Inside a delivery robot, a castor's arm moves up and down in an opening of the floor plate, and a wet castor throws water through it. A power circuit board stands close by. This part keeps the spray off it.

Positions are from the robot's centreline, the drive axle and the top of the floor plate; left is as seen from in front of the robot:

- Opening: from 190 to 355 ahead; its inner edge is 159 left as far as 260 ahead, then 191 left.
- Board: nearest edge 154 left, from 137 to 257 ahead, underside 30 up.
- Front wall of the frame: inner face 278 ahead. It has an open window about the centreline, 318 wide and 110 high from the floor, and 355 wide in its lowest 18.
- Cross rib: front face 122 ahead.
- Frame: mild steel, welded and then coated.
- No load but spray and vibration. 300 a year.

Only 5 mm lie between the opening and the board, so the answer is a thin upright plate. Steel of 2 mm leaves room on both sides, and S235 can be welded to the floor and coated with the frame.

The wall is 151 long. It starts 1 mm short of the front wall and ends 4 mm short of the rib, so it drops between them without fitting work, yet overlaps the board at both ends. It is 50 high, which puts its top edge 20 above the board's underside and blocks the direct path from that part of the opening which lies behind the front wall. But the opening runs on to 355 ahead, past that wall, and from there spray can fly straight through the window and round the front end of a flat plate to the board. So the plate has a return at its front end: bent square towards the centreline, 50 high, and ending 83 left, which is 1 past the board's far edge. The two free upper corners are rounded to 6. It is one laser-cut blank with one bend.

The model, in FreeCAD:

```python
"""Splash wall. Runs from the rib to the front wall, and turns in ahead of the board.

x = 0 is the middle of the plate, 157 left of the robot's centreline, and +x points to the board.
y = 0 is the drive axle, with -y ahead; z = 0 is the top of the floor plate.
"""

import math

import FreeCAD as App
import Part
from FreeCAD import Vector

SEAM = 1
RIB_T = 4
RIB_Y = -120
TOWER_Y = 280
TOWER_T = 2
SPLASH_H = 50
RETURN_END = 74  # 83 left of the robot's centreline, 1 past the board's far edge


front, back, half = TOWER_T + SEAM - TOWER_Y, RIB_Y - RIB_T / 2 - 4, TOWER_T / 2

# The section from above: the plate, the bend and the return
r_out, r_in = 2 * TOWER_T, TOWER_T
bend = Vector(-half + r_out, front + r_out, 0)
diagonal = Vector(-math.sqrt(0.5), -math.sqrt(0.5), 0)

p1 = Vector(-half, back, 0)
p2 = Vector(-half, bend.y, 0)
p3 = Vector(bend.x, front, 0)
p4 = Vector(RETURN_END, front, 0)
p5 = Vector(RETURN_END, front + TOWER_T, 0)
p6 = Vector(bend.x, front + TOWER_T, 0)
p7 = Vector(half, bend.y, 0)
p8 = Vector(half, back, 0)

section = Part.Wire([
    Part.LineSegment(p1, p2).toShape(),
    Part.Arc(p2, bend + diagonal * r_out, p3).toShape(),
    Part.LineSegment(p3, p4).toShape(),
    Part.LineSegment(p4, p5).toShape(),
    Part.LineSegment(p5, p6).toShape(),
    Part.Arc(p6, bend + diagonal * r_in, p7).toShape(),
    Part.LineSegment(p7, p8).toShape(),
    Part.LineSegment(p8, p1).toShape(),
])
wall = Part.Face(section).extrude(Vector(0, 0, SPLASH_H))

# the two free upper corners
corners = [
    e for e in wall.Edges
    if abs(e.CenterOfMass.z - SPLASH_H) < 0.01 and abs(e.Length - TOWER_T) < 0.01
]
wall = wall.makeFillet(6, corners)

result = wall
Part.show(result)
```
